This part joins the two servos of a small robot's neck: the lower one turns it, and it carries the one that nods the head. From the lower horn's face and axis, the horn is 26 mm across with a 10 mm boss 2 mm high and M2.5 threads every 45° on a 22 mm circle. The nodding axis runs sideways 24 mm above; its servo is 33.5 mm high and 44 mm wide, reaches 13.75 mm forward and 44.75 mm back, and has M2.5 threads in its top face 12 mm to either side, 4 and 36 mm behind the axis. The head's ears turn beside the servo from 25.6 mm out and reach 15 mm below the nodding axis, and its flat underside, 38 mm above the nodding axis, tips 25° both ways. A fixed plate surrounds the lower horn, with a 54 mm hole about the horn's axis and its top 5 mm above the horn's face; the part turns 60° both ways in that hole. Either servo can stall at 4.8 N m. Build five a year for dry indoor use.

The ears need both sides of the upper servo free, so the bracket goes round its front and top as a C, open at the back where the servo slides in. I print it in PA12 on its side, so that the layers run round the C.

- Base: a 52 mm disc with a recess for the horn's boss. Four M2.5 screws clamp through steel sleeves, because nylon creeps. At 1 kN each and a friction of 0.2 they hold 4 × 1000 × 0.2 × 0.011 = 8.8 N m, against 4.8.
- Front wall: 8.5 mm thick and 41 mm wide, inside the ears.
- Roof: 8 mm thick, tapering to 3 at the rear, where the head tips lowest. At the front servo screws about 326 mm³ of section modulus is left, so 4.8 N m gives at most 15 MPa.
- Access: 3.4 mm holes in the roof, above the horn screws, let the key reach them before the servo goes in.

The part in CadQuery (millimetres):

```python
"""Neck bracket."""

import cadquery as cq

NECK_RISE = 24
PLAY = 0.3
LEAD_IN = 0.5
CLEARANCE = {2.5: 2.9, 3: 3.4, 4: 4.5}
COUNTERBORE = {2.5: 5.2, 3: 6.4, 4: 8}
HORN_GRIP = 3  # length of the sleeves
SLEEVE_HOLE, SLEEVE_FLANGE, SLEEVE_RIM = 4, 5.5, 0.5  # rim is the flange's thickness
SQUEEZE = 0.04
SERVO_W = 33.5
SERVO_NOSE = 13.75
HORN_CIRCLE = 22
HORN_BOSS = 10
HORN_BOSS_H = 2
SIDE_HOLES = [(y, z) for y in (-4, -36) for z in (-12, 12)]
SERVO_GRIP = 3
EAR_T = 5
NECK_BASE_D, NECK_W, NECK_REACH, NECK_WALL, NECK_ROOF = 52, 41, 41, 8.5, (8, 14)  # the roof: thickness, and where it begins to taper
NECK_HOLE_D, NECK_HOLE_AT = 3, (6, 11)


def horn_holes(d, bottom, top):
    """Four cylinders on the horn's circle."""
    return (
        cq.Workplane("XY", origin=(0, 0, bottom))
        .polarArray(HORN_CIRCLE / 2, 45, 360, 4)
        .circle(d / 2)
        .extrude(top - bottom)
    )


def top_holes(d, bottom, top):
    """Four cylinders at the servo's upper side holes."""
    return (
        cq.Workplane("XY", origin=(0, 0, bottom))
        .pushPoints([(z, -y) for y, z in SIDE_HOLES])
        .circle(d / 2)
        .extrude(top - bottom)
    )


low, high = NECK_RISE - SERVO_W / 2, NECK_RISE + SERVO_W / 2
front, roof = -SERVO_NOSE - PLAY, high + NECK_ROOF[0]

base = cq.Workplane("XY").circle(NECK_BASE_D / 2).extrude(low - PLAY).edges("%CIRCLE").chamfer(LEAD_IN)
arm = (
    cq.Workplane("YZ")
    .polyline([
        (front - NECK_WALL, 2), (front, 2), (front, high), (NECK_REACH - 1, high), (NECK_REACH, high + 1), (NECK_REACH, high + SERVO_GRIP),
        (NECK_ROOF[1], roof), (front - NECK_WALL / 2, roof), (front - NECK_WALL, roof - NECK_WALL / 2),
    ])
    .close()
    .extrude(NECK_W / 2, both=True)
)
around_base = cq.Workplane("XY").circle(NECK_BASE_D).circle(NECK_BASE_D / 2).extrude(low)
bracket = base.union(arm).cut(around_base)

# Pilot recess and four sleeve holes for a servo horn.
r = (HORN_BOSS + PLAY) / 2
pilot = (
    cq.Workplane("XZ")
    .polyline([(0, 0), (r + LEAD_IN, 0), (r, LEAD_IN), (r, HORN_BOSS_H + PLAY), (0, HORN_BOSS_H + PLAY)])
    .close()
    .revolve(360, (0, 0), (0, 1))
)
bracket = (
    bracket.cut(pilot)
    .cut(horn_holes(SLEEVE_HOLE, -0.1, HORN_GRIP))
    .cut(horn_holes(SLEEVE_FLANGE + 2 * PLAY, HORN_GRIP + SQUEEZE - SLEEVE_RIM, HORN_GRIP + EAR_T))
    .cut(horn_holes(CLEARANCE[3], low, roof + 1))  # ways for the key
)

seat = high + SERVO_GRIP
bracket = (
    bracket.cut(top_holes(CLEARANCE[2.5], high - 0.1, seat + 0.1))
    .cut(top_holes(COUNTERBORE[2.5], seat, seat + NECK_ROOF[0]))
)

neck_hole = (
    cq.Workplane("XZ", origin=(NECK_HOLE_AT[0], front - NECK_WALL, NECK_HOLE_AT[1]))
    .circle(NECK_HOLE_D / 2)
    .extrude(NECK_HOLE_D, both=True)
)
result = bracket.cut(neck_hole)
```
